- Closes the outer face of an omni wheel and clamps the layers behind it.
- Wheel axis as datum, first roller and first screw on one radius. Eleven rollers, 13 mm across and 8.2 wide, have centres at 27 mm radius; their 12 mm pins lie in the layer behind and must be covered at the ends.
- Hub: a 15.97 mm nose locates this plate. Behind it is a 20.97 mm shoulder that can stand 0.16 mm above the layers when their sheet is thin.
- A 3 mm dowel at 14.5 mm radius, opposite the first screw, stands 1.3 mm above the layers, or 1.72 with thin sheet.
- Three M4 button heads, 7.6 mm across, on a 28 mm circle.
- Floor 33.5 mm from the axis; knocks of 100 N sideways. 24 a year.

This plate must press on the layers, never on the hub or the dowel. Its back therefore has a 21.5 mm recess, 0.5 mm deep, over the hub's shoulder; even with thin sheet 0.34 mm stays free. The dowel enters a blind hole 1.8 mm deep, just more than its 1.72 mm at worst. The hole's closed end, 0.86 mm thick, also stops the dowel from working outward.

The outline is laser cut from 2.66 mm 5052-H32. The recess and the 16 mm bore are then machined in one set-up, so that they share a centre.

Pockets 8.8 mm wide let the rollers through and overlap each pin end by 1.6 mm. Their floors at 19.5 mm radius clear the tyres by 1 mm and lie outside the screw heads, which reach 17.8 mm. At 60 mm across, the plate stays 3.5 mm inside the tyres.

CAD program (CadQuery, mm):

```python
"""Outer plate."""

import math
import cadquery as cq

M4_CLEAR = 4.5
EDGE = 0.3  # lead-in chamfers
PLATE_D = 60
OUTER_T = 2.66
ROLLERS = 11
ROLLER_D = 13
POCKET_W, POCKET_FLOOR = 8.8, 19.5
PLATE_BORE = 16  # of the outer plate
RECESS_D, RECESS_DEPTH = 21.5, 0.5  # in the back of the outer plate, which so clamps the layers and not the hub's shoulder, even with thin sheet
WHEEL_SCREWS, WHEEL_SCREW_PCD = 3, 28
DOWEL_R = 14.5
BLIND_D, BLIND_DEPTH = 3.1, 1.8  # its hole in the back of the outer plate


def polar(r, degrees):
    return r * math.cos(math.radians(degrees)), r * math.sin(math.radians(degrees))


WHEEL_HOLES = [polar(WHEEL_SCREW_PCD / 2, 360 / WHEEL_SCREWS * k) for k in range(WHEEL_SCREWS)]


def rims(part, d, *levels):
    """The circular edges of one diameter at these heights."""
    return part.edges("%CIRCLE").filter(
        lambda e: abs(2 * e.radius() - d) < 1e-3 and any(abs(e.Center().z - z) < 1e-3 for z in levels)
    )


plate = (
    cq.Workplane("XY")
    .circle(PLATE_D / 2)
    .circle(PLATE_BORE / 2)
    .extrude(OUTER_T)
    .polarArray(POCKET_FLOOR + ROLLER_D / 2, 0, 360, ROLLERS)
    .rect(ROLLER_D, POCKET_W)
    .cutBlind(OUTER_T)
    .pushPoints(WHEEL_HOLES)
    .circle(M4_CLEAR / 2)
    .cutBlind(OUTER_T)
    .pushPoints([(0, 0)])
    .circle(RECESS_D / 2)
    .cutBlind(RECESS_DEPTH)
)
plate = rims(plate, PLATE_BORE, RECESS_DEPTH).chamfer(EDGE)
plate = plate.pushPoints([(-DOWEL_R, 0)]).circle(BLIND_D / 2).cutBlind(BLIND_DEPTH)

result = plate
```
